In a toy robot's wheel drive, this gear takes the motion from a crown gear's pinion and passes it, slower, to the wheel's axle.

Heights z are from the case's seam.

- It turns freely on a fixed steel pin of 1.5 mm, between case walls at z = -4.45 and 3.2.
- Driver: a 9-tooth pinion, 10.25 mm away, between z = -3.05 and 0.7. Below z = -2 its crown gear takes up a radius of 8.3 mm.
- Driven: a 30-tooth nylon gear, 9.75 mm away, from z = 0.85 to 3.05.
- All teeth are module 0.5 with a 20 degree pressure angle. Pinions are shifted by +0.4 and wheels by -0.4.
- The axle needs up to 27 mN m, and turns at 230 rpm.
- No grease is added in service, and it should run quietly.
- 400,000 a year, for both legs.

The two centre distances settle the teeth. At module 0.5, 10.25 mm means 41 teeth in all, so the wheel has 32; 9.75 mm means 39, so the pinion has 9. Both are moulded as one piece, and nothing can slip between them.

The wheel has to pass over the crown gear and under the driven gear. Between z = -2 and 0.85 I give it 2 mm of face, from -1.45 to 0.55. The pinion goes on to 3.05 and covers the driven gear's whole width. A hub of 3.2 mm reaches down to -4.3, past the crown gear's rim, and sets the end play at 0.15 mm at each wall.

The tooth force is 27 / 7.5 = 3.6 N. On 2.2 mm of width that is about 11 MPa at the pinion's root, which injection moulded acetal carries easily. Acetal also runs dry on the steel pin, in a 1.6 mm bore, and quietly against nylon.

The part in CadQuery (millimetres):

```python
"""Idler gear."""

import math
import cadquery as cq

PLAY = 0.15
MODULE, BACKLASH, SHIFT, TOOTH_DEPTH = 0.5, 0.04, 0.4, 1.1  # contact ratio 1.35, and 1.16 with all play taken up
IDLER_TEETH = 32
IDLER_PINION_TEETH = 9
GEAR_PLAY = 0.1
IDLER_FACE = (-1.45, 0.55)
CASE_ROOM = {1: 3.2, -1: 4.45}
PIN_D = 1.5


def polar(radius, angle):
    return radius * math.cos(math.radians(angle)), radius * math.sin(math.radians(angle))


def gear_tip(teeth):
    """Pinions are shifted out and wheels in; the pinions' tips are shortened a little, to keep a land."""
    return MODULE * (teeth / 2 + (0.9 + SHIFT if teeth < 12 else 1 - SHIFT))


def half_tooth(teeth, radius):
    """Half the angle, in radians, that an involute tooth of 20 degrees takes up at that radius."""
    def involute(a):
        return math.tan(a) - a
    pressure = math.radians(20)
    thick = MODULE * (math.pi / 2 + 2 * (SHIFT if teeth < 12 else -SHIFT) * math.tan(pressure)) - BACKLASH
    return thick / (MODULE * teeth) + involute(pressure) - involute(math.acos(min(MODULE * teeth / 2 * math.cos(pressure) / radius, 1)))


def spur_teeth(teeth, z0):
    """A gear's outline at z0, with a tooth on +X."""
    tip = gear_tip(teeth)
    root = tip - TOOTH_DEPTH
    start = MODULE * teeth / 2 * math.cos(math.radians(20))
    middle = (start + tip) / 2
    pitch = 360 / teeth

    def at(radius, flank, turn):
        return polar(radius, turn + flank * math.degrees(half_tooth(teeth, radius)))

    outline = cq.Workplane("XY", origin=(0, 0, z0)).moveTo(*at(root, -1, 0))
    for k in range(teeth):
        turn = k * pitch
        outline = (
            outline
            .lineTo(*at(start, -1, turn))
            .threePointArc(at(middle, -1, turn), at(tip, -1, turn))
            .threePointArc(at(tip, 0, turn), at(tip, 1, turn))
            .threePointArc(at(middle, 1, turn), at(start, 1, turn))
            .lineTo(*at(root, 1, turn))
            .threePointArc(polar(root, turn + pitch / 2), at(root, -1, turn + pitch))
        )
    return outline.close()


GEAR_BORE = PIN_D + GEAR_PLAY
GEAR_HUB = 3.2
GEAR_ENDS = (PLAY - CASE_ROOM[-1], CASE_ROOM[1] - PLAY)

wheel = spur_teeth(IDLER_TEETH, IDLER_FACE[0]).extrude(IDLER_FACE[1] - IDLER_FACE[0])
pinion = spur_teeth(IDLER_PINION_TEETH, IDLER_FACE[1]).extrude(GEAR_ENDS[1] - IDLER_FACE[1])
hub = (
    cq.Workplane("XY", origin=(0, 0, GEAR_ENDS[0]))
    .circle(GEAR_HUB / 2)
    .extrude(IDLER_FACE[0] - GEAR_ENDS[0])
)
bore = cq.Workplane("XY").circle(GEAR_BORE / 2).extrude(10, both=True)

gear = wheel.union(pinion).union(hub).cut(bore)

result = gear
```
